Between the roll motor and the tool shaft runs a short upright shaft with a pulley at each end. Design its bearing housing, which must also tension the lower belt.

Origin: the shaft's axis at the tops of two cast posts; x points along the lower belt to the driven pulley. The posts, one long and one round, have M5 threads at (−33, 0), (−23.3, −23.3) and (0, 33). The housing must shift ±2 mm along x and hold.

Two 6002 bearings (15 × 32 × 9 mm) sit at heights 2 to 11 and 31 to 40. The pinion hangs below, its middle 16.5 mm under the post tops, and pulls with up to 295 N plus belt tension. From height 33.5 the upper pulley turns round the housing with a 43 mm hollow, and a collar turns above 43.5 mm. The drive reverses constantly. 800 a year.

Alignment comes first: both bearings sit in one 32.01 mm bore, cut from the top in a single pass down to a 2 mm lip. A circlip groove above holds the upper outer ring.

The upper pulley limits the outside. A 40 mm barrel leaves 1.5 mm to its hollow and a 4 mm wall round the bearings. It ends at 43 mm, just under the collar.

The pinion overhangs, so the lower bearing works hardest: about 295 × 52 / 29 = 530 N before belt tension. The 7 mm foot therefore joins the barrel right beside that bearing.

Three slots, 5.5 mm wide with 4 mm of travel, let the housing slide along the belt. An M3 screw through the foot's tail pushes on the rear clamp screw and sets the tension before all three are tightened.

It is milled from a 6061 block, tumbled and anodised with the bore masked, as the film would use up its 0.01 mm of play; the tail's thread is made in a jig.

CAD program (FreeCAD, mm):

```python
"""Idler housing. Holds both bearings of the roll axis' intermediate shaft, and tightens its belt by a screw in its tail. Z counts from the robot's foot: the post tops, the brief's zero, lie at 423"""

import math
import FreeCAD as App
import Part
from FreeCAD import Vector


def wraps(circles):
    """For a band that runs round the circles in turn: where it meets, passes and leaves each."""
    normals = []
    for (x0, y0, r0), (x1, y1, r1) in zip(circles, [*circles[1:], circles[0]]):
        normals.append(math.atan2(y1 - y0, x1 - x0) - math.acos((r0 - r1) / math.hypot(x1 - x0, y1 - y0)))
    arcs = []
    for (x, y, r), start, end in zip(circles, [normals[-1], *normals], normals):
        sweep = (end - start) % math.tau
        arcs.append([(x + r * math.cos(a), y + r * math.sin(a)) for a in (start, start + sweep / 2, end)])
    return arcs


def plan(circles, z=0):
    """The face inside that band, at height z."""
    arcs = [[Vector(*p, z) for p in arc] for arc in wraps(circles)]
    edges = []
    for arc, following in zip(arcs, [*arcs[1:], arcs[0]]):
        edges += [Part.Arc(*arc).toShape(), Part.LineSegment(arc[2], following[0]).toShape()]
    return Part.Face(Part.Wire(edges))


def rod(d, z0, z1):
    return Part.makeCylinder(d / 2, z1 - z0, Vector(0, 0, z0))


def polar(r, degrees):
    return r * math.cos(math.radians(degrees)), r * math.sin(math.radians(degrees))


CLEAR = {3: 3.4, 4: 4.5, 5: 5.5, 6: 6.6, 8: 9, 10: 11}
SNUG = 0.01
IDLER_BEARING = (15, 32, 9)
ROLL_SECOND_TOP = 420  # upper edge of the teeth
SLOT_TRAVEL = 2
SLOT_TAIL = 12
IDLER_CIRCLE = 66
IDLER_SLOTS = [polar(IDLER_CIRCLE / 2, angle) for angle in (180, 225, 90)]
IDLER_EAR = 7
IDLER_D = 40
IDLER_LIP = 28
IDLER_SPACER = 20
IDLER_COLLAR = 5
IDLER_SEAT = ROLL_SECOND_TOP + IDLER_COLLAR
IDLER_UPPER = IDLER_SEAT + IDLER_BEARING[2] + IDLER_SPACER
IDLER_GROOVE = (33.7, IDLER_UPPER + IDLER_BEARING[2], 1.3)  # DIN 472, 32 mm
IDLER_FOOT = IDLER_SEAT - 2
IDLER_TOP = IDLER_GROOVE[1] + 3


def seat_bore(d, mouth, floor):
    """A bore with a lead-in at its mouth."""
    lead = 0.5
    cone = Part.makeCone(d / 2, d / 2 + lead, lead, Vector(0, 0, mouth - lead))
    return rod(d, floor, mouth).fuse(cone)


IDLER_TAIL, IDLER_BORE = IDLER_SLOTS[0][0] - SLOT_TAIL, IDLER_BEARING[1] + SNUG
IDLER_PLAN = [(0, 0, IDLER_D / 2 + 0.5), (*IDLER_SLOTS[2], 8), (IDLER_TAIL + 4, 4, 4), (IDLER_TAIL + 4, -4, 4), (*IDLER_SLOTS[1], 8)]
# M3, 9 deep, from the tail into the slot
IDLER_TENSION_TAP = Part.makeCylinder(3 / 2, 9 + 0.5, Vector(IDLER_TAIL - 0.5, 0, IDLER_FOOT + IDLER_EAR / 2), Vector(1, 0, 0))

up = Vector(0, 0, IDLER_EAR)
ear = plan(IDLER_PLAN, IDLER_FOOT).extrude(up)
slots = []
for x, y in IDLER_SLOTS:
    ends = [(x - SLOT_TRAVEL, y, CLEAR[5] / 2), (x + SLOT_TRAVEL, y, CLEAR[5] / 2)]
    slots.append(plan(ends, IDLER_FOOT).extrude(up))
housing = ear.cut(slots).fuse(rod(IDLER_D, IDLER_FOOT, IDLER_TOP)).removeSplitter()

groove, z, width = IDLER_GROOVE
for tool in (rod(IDLER_LIP, IDLER_FOOT, IDLER_TOP), seat_bore(IDLER_BORE, IDLER_TOP, IDLER_SEAT), rod(groove, z, z + width), IDLER_TENSION_TAP):
    housing = housing.cut(tool)

result = housing.removeSplitter()
Part.show(result)
```
